Please draw the post that holds things 72 mm off the outer face of a hoist's chassis plate.

Each lift has eight, so we need 480 a year. Four carry the winch motor's mounting plate, 3.4 mm thick, and four carry plastic covers 2 mm thick. At the chassis an M5 × 12 screw comes through 4.8 mm of plate. At the other end it is M5 × 12 through the motor plate and a 1 mm washer, or M5 × 10 through a cover.

The belt pulls the motor sideways with up to 400 N, shared by its four posts. The motor's flank runs 12 mm from each post's axis. All of this sits inside a closed housing, and every gram hangs from the ceiling.

A plain round rod does this job. It is 10 mm 6061-T6 bar, cut to length and faced at both ends on the lathe, because the 72 mm sets how squarely the motor stands.

Taken as a cantilever, a motor post sees 100 N × 72 mm. On the bored section of 92 mm³ that is 78 MPa, well within the alloy. The rod leaves 7 mm to the motor.

Both ends are alike, so nobody can fit it the wrong way round. Each has an M5 thread 10 mm deep in a hole drilled to 14. The longest screw reaches in 8 mm and can't bottom. Small 0.4 mm chamfers keep burrs off the seats. Inside the housing the bare metal needs no coating.

The part in CadQuery (millimetres):

```python
"""Short spacer."""

import cadquery as cq

PITCH = {3: 0.5, 4: 0.7, 5: 0.8, 6: 1, 8: 1.25, 10: 1.5, 12: 1.75}
SPACER_D = 10
SPACER_SHORT = 72

length = SPACER_SHORT
thread = 5
core = thread - PITCH[thread]
tap = 2 * thread
depth = 3 * thread - 1

rod = cq.Workplane("XY").circle(SPACER_D / 2).extrude(length).faces("<Z or >Z").edges().chamfer(0.4)

# tapped hole: thread, core and drill tip
hole = (
    cq.Workplane("XZ")
    .polyline([
        (0, 0),
        (thread / 2, 0),
        (thread / 2, tap),
        (core / 2, tap),
        (core / 2, depth),
        (0, depth + 0.3 * core),
    ])
    .close()
    .revolve(360, (0, 0), (0, 1))
)

result = rod.cut(hole).cut(hole.mirror("XY").translate((0, 0, length)))
```
